Please design the visible cover round a robot's neck. It stands still while the head turns above it, and it must keep disinfectant mist from running in. One per robot, 150 a year.

Datum: the shoulder of the fixed bearing housing, on the turning axis.
- The shoulder is a ring from 56 to 72 mm in diameter. It has M3 threads at 32.5 mm radius, at 30°, 150° and 270°. A 56 mm spigot rises 4 mm above it.
- A turning flange, 64 mm in diameter, passes 6.5 mm above the shoulder.
- The head's box has a 112 mm round hole in its floor, which lies from 0.5 to 3.5 mm above the shoulder.
- The torso's top is 78 to 79 mm below the shoulder. It has a 92 mm round hole on the axis.

Somebody may push on the neck with 110 N, halfway down.

The cover can only be held at the top, on the housing's shoulder, so I hang it there. It is a tube with a 4 mm web across its upper end. The web drops over the spigot with 0.3 mm of play all round, and three M3 countersunk screws hold it. Flush heads leave 2.5 mm under the turning flange.

At 110 mm outside diameter, the sleeve rises through the head's 112 mm hole and ends 0.5 mm above the box's floor. Mist would have to climb a 1 mm gap to get in there. The sleeve is 81 mm long and stops 1 to 2 mm above the torso, so its weight never rests on the torso. Left open, this lower gap would let mist drift into the torso's 92 mm hole. So I close it with a 3 mm cord of soft closed-cell foam, pressed in all round once the torso is on. About 340 mm of cord goes round under the wall, with its ends butted at the back. The gap squeezes it to 1 to 2 mm, which holds it in place. It is pulled out before the torso comes off.

It is printed in ABS with 3 mm walls, upside down on its web, then sanded and painted. At 150 a year no mould pays.

A push of 110 N at 38 mm gives 4.2 N·m, which pulls about 4.2 / 0.068 = 62 N on the far screw.

CAD program (FreeCAD, mm):

```python
"""Neck sleeve."""

import math
import FreeCAD as App
import Part
from FreeCAD import Vector

CLEAR = {3: 3.4, 4: 4.5, 5: 5.5, 6: 6.6, 8: 9}
NECK_D = 110
NECK_T = 3
NECK_Z = 1024.5
HOUSING_TOP = 1105.5
HOUSING_SPIGOT = 56
NECK_WEB, NECK_SCREW_R, NECK_SCREW_TURNS = 4, 32.5, (30, 150, 270)


def polar(radius, turns):
    return [(radius * math.cos(math.radians(t)), radius * math.sin(math.radians(t))) for t in turns]


def rod(d, z0, z1):
    return Part.makeCylinder(d / 2, z1 - z0, Vector(0, 0, z0))


def sink(shape, spots, z, d, depth):
    """A clearance hole with the countersink of ISO 10642."""
    r = CLEAR[d] / 2
    size = (2.25 * d - CLEAR[d]) / 2
    for x, y in spots:
        shape = shape.cut(Part.makeCylinder(r, depth, Vector(x, y, z - depth)))
        shape = shape.cut(Part.makeCone(r, r + size, size, Vector(x, y, z - size)))
    return shape


NECK_SCREWS = polar(NECK_SCREW_R, NECK_SCREW_TURNS)


def make_neck_sleeve():
    """Its web hangs on the bearing housing's shoulder, which is at Z = 77; Z = 0 is the sleeve's foot."""
    high = HOUSING_TOP - NECK_Z
    part = rod(NECK_D, 0, high)  # a 3 mm foam cord seals the gap under its foot
    part = part.cut(rod(NECK_D - 2 * NECK_T, 0, high - NECK_WEB))
    part = part.cut(rod(HOUSING_SPIGOT + 0.6, 0, high))
    return sink(part, NECK_SCREWS, high, 3, NECK_WEB)


result = make_neck_sleeve()
Part.show(result)
```
